A motor and reducer drive a pinion along a rack, and the mesh must be set by moving the whole drive. Design the mount between reducer and machine; 180 a year.

- Datum: the pinion's axis; y points at the rack.
- The reducer is 120 mm across and sits on top. It has a 90 mm pilot, 12 mm long, and four M8 threads on a 108 mm circle at 45°.
- The motor's flange above it can be 130 mm square.
- The machine's face below is flat, with a 96 mm opening on the axis and four M8 threads at x = ±45, y = ±78 mm.
- The drive must shift 3 mm either way in y. A jack screw pushes toward the rack, from 96 mm behind the axis.
- Peak tooth force is 3.0 kN, acting 58 mm below the machine's face.
- Oil mist and frequent reversing.

Setting the mesh means sliding, so both faces must be flat. I use ground S235 plate, 15 mm thick, laser-cut to 130 × 180 mm and zinc-plated. The pilot bore and slots are then machined, because they place the pinion.

The 90 mm bore goes right through and takes the whole 12 mm pilot, with a lead-in at the top. The reducer's screws come from below. Their heads reach outside the machine's 96 mm opening, so they are sunk 9 mm; otherwise the plate could not sit down. That leaves 6 mm of steel under each head.

Four slots for M8 have 6 mm between their end centres, along y, which gives 3 mm each way. At y = ±78 their screws stand clear of the 130 mm motor flange, so a key reaches them from above.

The plate's rear edge lies 90 mm from the axis. It gives the jack screw a flat to push on, 6 mm from its seat.

The part in CadQuery (millimetres):

```python
"""Drive plate."""

import cadquery as cq

DRIVE_T = 15
DRIVE_W = 130
DRIVE_L = 180
DRIVE_BOLTS = (90, 156)
DRIVE_SLOT = 6
REDUCER_PILOT = 90
REDUCER_PCD = 108
CLEARANCE = {4: 4.5, 5: 5.5, 6: 6.6, 8: 9, 10: 11, 12: 13.5, 16: 17.5}
COUNTERBORE = {5: (9.5, 5.5), 6: (11, 7), 8: (14, 9), 10: (18, 11)}
LEAD_IN = 0.5

plate = (
    cq.Workplane("XY")
    .box(DRIVE_W, DRIVE_L, DRIVE_T, centered=(True, True, False))
    .edges("|Z")
    .fillet(8)
    # slots to set the mesh
    .faces(">Z")
    .workplane(origin=(0, 0, DRIVE_T))
    .rarray(*DRIVE_BOLTS, 2, 2)
    .slot2D(DRIVE_SLOT + CLEARANCE[8], CLEARANCE[8], 90)
    .cutThruAll()
    # locating bore
    .faces(">Z")
    .workplane(origin=(0, 0, DRIVE_T))
    .cskHole(REDUCER_PILOT, REDUCER_PILOT + 2 * LEAD_IN, 90)
    # reducer screws
    .faces("<Z")
    .workplane(origin=(0, 0, 0))
    .polarArray(REDUCER_PCD / 2, 45, 360, 4)
    .cboreHole(CLEARANCE[8], *COUNTERBORE[8])
)

result = plate
```
